The piston of a small oil pump has a seal groove that is open at its lower end, so that the O-ring can be slipped on. This part closes it. Datum: piston axis, z up from the groove's lower end; mm.

1. Piston: ø4.56 in the groove, stepping to a ø3.8 nose at z 0.
2. O-ring: 4.5 × 1.5, above z 0. It drags with up to 10 N when dry.
3. Cylinder: ø7.0 at the top of the stroke, narrowing to ø6.9 at the bottom.
4. A return spring, 6.2 outside with 0.8 wire, pushes up from below with 14 to 24.5 N. Its upper end may lie anywhere from z −1 to −2.
5. 20,000 strokes in cooking oil; 200,000 a year.

The spring is already there and always pushes harder than the ring drags, 14 N against 10 N, so it can hold the keeper in place. A loose washer is enough, with no snap or thread.

It is 6.6 mm across, which leaves 0.15 mm a side in the narrowest bore: free to slide, yet close enough to back the ring. The 3.9 mm hole slips over the nose and leaves a ring of contact on the piston's step. That is 4.4 mm², so the spring's 24.5 N makes 5.6 MPa there, modest for acetal. The washer is 1.3 mm thick, because the spring presses further out than the step supports.

One side has a flat, 2.75 mm from the axis. The mould's gate sits on it, so the cut stub can't scratch the cylinder. The rest is a plain shape for a two-plate mould.

CAD program (CadQuery, mm):

```python
"""Gland keeper. Its lower face is at z 0 here, which is z -1.3 in the brief; its upper face closes the groove.
PISTON_TOP and PISTON_FACE count from the pump's flange and only give the thickness."""

import cadquery as cq

PLAY = 0.2
GLAND_L = 2
PUMP_BORE_R = 3.5
PISTON_TOP = -1.8
PISTON_FACE = -6.4
NOSE_R = 1.9
GATE_FLAT = 2.75
RING_Z = (PISTON_TOP + PISTON_FACE) / 2
KEEPER_T = RING_Z - GLAND_L / 2 - PISTON_FACE

# a washer that closes the piston ring's gland, captive between the return spring and the piston's shoulder; a flat keeps the gate's stub off the bore
keeper = (
    cq.Workplane("XY")
    .circle(PUMP_BORE_R - PLAY)
    .circle(NOSE_R + 0.05)
    .extrude(KEEPER_T)
    .cut(
        cq.Workplane("XY")
        .box(PUMP_BORE_R, 3 * PUMP_BORE_R, 3 * KEEPER_T, centered=(False, True, True))
        .translate((GATE_FLAT, 0, 0))
    )
)

result = keeper
```
